This is the right-hand guard beside the nose camera of a racing quadcopter. Measured from the craft's centre at ground level (x left, y aft, z up), it stands between a lower plate at z = 9, with M3 holes at x = −12.5, y = −64 and −51.5, and a top plate at z = 40, with one at x = −12.5, y = −64. Both plates end 16 mm from the centre plane. It carries a 2 mm camera plate that fills x = −9.5 to −11.5 and z = 16.5 to 34.7 (to 39.7 aft of y = −54), by two M2 x 5 screws from the inside at y = −75.2, z = 20.5 and 27.5. The camera's own two screws must stay in reach from outside: one at y = −62, z = 26.5, the other swinging 5.5 mm from it, from straight below to 45° forward. The lens rim reaches y = −78.3, and the guard must meet a flat upright obstacle first, with 100 N, when the craft is level. 2,000 a year, outdoors.

The guard has to lead the lens, so its nose stands at y = −79, 0.7 mm ahead of the rim. It is milled from aluminium 7075 as one closed frame round a large window, through which a driver reaches both camera screws wherever the lower one stands.

A recess 1.8 mm deep takes the camera plate, with 0.3 mm free above and below, and leaves 4 mm of metal for the two M2 threads; a 5 mm screw engages 3 mm of it. The nose bar there is 4 mm wide and 7 mm deep. Over the 20.5 mm window, 100 N gives 512 N mm / 32.7 mm³ = 16 MPa, far below yield.

The sill is 5.5 mm high and the top rail 5 mm, for M3 threads. A heel runs aft to y = −48 for the second lower screw, which stops the guard from turning about the first. The outer edges are chamfered 0.5 mm.

The model, in CadQuery:

```python
"""Right cage side."""

import cadquery as cq

M3 = 3
M2 = 2
ARM_Z = 9
TOP_Z = 40
CAGE_SCREW_X, CAGE_SCREW_Y, CAGE_HEEL_Y = 12.5, -64, -51.5
CAMERA_W = 19
LENS_REACH = 15
PIVOT_Y = -62
SIDE_T = 2
SIDE_X = CAMERA_W / 2
CAGE_IN, CAGE_WEB, CAGE_OUT, CAGE_CHAMFER = 9.7, SIDE_X + SIDE_T, 15.5, 0.5
CAGE_SILL, CAGE_RECESS, CAGE_LINTEL = 14.5, 16.2, 35
CAGE_NOSE = PIVOT_Y - LENS_REACH - 2  # ahead of the lens's rim at every tilt
CAGE_EDGE = [(-69.5, TOP_Z, 1), (CAGE_NOSE, 29.5, 3), (CAGE_NOSE, 19.5, 4), (-70.5, ARM_Z, 1.5), (-48, ARM_Z, 1), (-48, CAGE_SILL, 1.5), (-55, CAGE_SILL, 1.7),
             (-55, TOP_Z, 1.5)]
CAGE_WINDOW = [(-67, CAGE_LINTEL, 2), (-72, 27.5, 3), (-72, 19.5, 3), (-68, CAGE_SILL, 2), (-59, CAGE_SILL, 2), (-59, CAGE_LINTEL, 2)]
SIDE_SCREWS = [(-75.2, 20.5), (-75.2, 27.5)]


def outline(corners):
    """A block as thick as the cage side, through corners (y, z, radius)."""
    block = (
        cq.Workplane("YZ")
        .workplane(offset=CAGE_IN)
        .polyline([c[:2] for c in corners])
        .close()
        .extrude(CAGE_OUT - CAGE_IN)
    )
    for y, z, radius in corners:
        corner = cq.selectors.NearestToPointSelector(((CAGE_IN + CAGE_OUT) / 2, y, z))
        block = block.edges("|X").edges(corner).fillet(radius)
    return block


def make_left_cage_side():
    cage = outline(CAGE_EDGE).cut(outline(CAGE_WINDOW))
    cage = cage.faces(">X").edges().chamfer(CAGE_CHAMFER)
    # the camera plate lies in this recess
    recess = cq.Workplane("XY").box(SIDE_T, 40, CAGE_LINTEL - CAGE_RECESS, centered=(False, True, False))
    cage = cage.cut(recess.translate((CAGE_WEB - SIDE_T, PIVOT_Y, CAGE_RECESS)))
    side_holes = cq.Workplane("YZ").pushPoints(SIDE_SCREWS).circle(M2 / 2).extrude(CAGE_OUT + 1)
    cage_holes = (
        cq.Workplane("XY")
        .pushPoints([(CAGE_SCREW_X, CAGE_SCREW_Y), (CAGE_SCREW_X, CAGE_HEEL_Y)])
        .circle(M3 / 2)
        .extrude(TOP_Z + 1)
    )
    return cage.cut(side_holes).cut(cage_holes)


result = make_left_cage_side().mirror("YZ")
```
